Close the underside of a robot's base. The cast base stands on a flat table, and its belt, cables and clamps are fitted through an opening underneath, 112 mm wide and 378 mm long with 20 mm corners. A recess 146 mm wide and 6 mm deep runs from front to back under the base, and the opening lies in its middle. The rim round the opening is 12 mm thick and not yet drilled, so fixing points are yours to place. Nothing may touch the table. The plate carries no load; it keeps fingers, swarf and loose leads away from a fast pulley. It comes off only when the robot is off its table. Dry hall, 400 a year.

The plate only has to cover, so 2 mm DC01 sheet is enough. It is cut by laser with no bend and powder-coated against rust.

It measures 142 × 410 mm. That leaves 2 mm to each side of the 146 mm recess, and laps the opening by 15 mm at the sides and 16 mm at the ends, which is room for screws in the rim.

Eight M4 button screws hold it, in two rows 128 mm apart and at most 128 mm from screw to screw, so the thin sheet lies flat along its length. Their holes are 4.5 mm.

Height decides the head. Sheet and button head take 2 + 2.2 mm of the 6 mm recess and leave 1.8 mm over the table. A cap head of 4 mm would just touch it. The corners have a 10 mm radius.

The model, in FreeCAD:

```python
"""Bottom plate. The middle of the base's opening lies at x = 0, y = 131; z = 0 is the face toward the table."""

import FreeCAD as App
import Part
from FreeCAD import Vector

CLEAR = {3: 3.4, 4: 4.5, 5: 5.5, 6: 6.6, 8: 9, 10: 11, 12: 13.5}
BOTTOM_PLATE, BOTTOM_SCREWS = (-71, 71, -74, 336, 10), [(x, y) for x in (-64, 64) for y in (-60, 67, 195, 322)]
SHEET = 2

u0, u1, v0, v1, r = BOTTOM_PLATE
plate = Part.makeBox(u1 - u0, v1 - v0, SHEET, Vector(u0, v0, 0))
plate = plate.makeFillet(r, [e for e in plate.Edges if e.BoundBox.ZLength > SHEET / 2])

holes = [Part.makeCylinder(CLEAR[4] / 2, SHEET + 2, Vector(x, y, -1)) for x, y in BOTTOM_SCREWS]
plate = plate.cut(holes)

result = plate
Part.show(result)
```
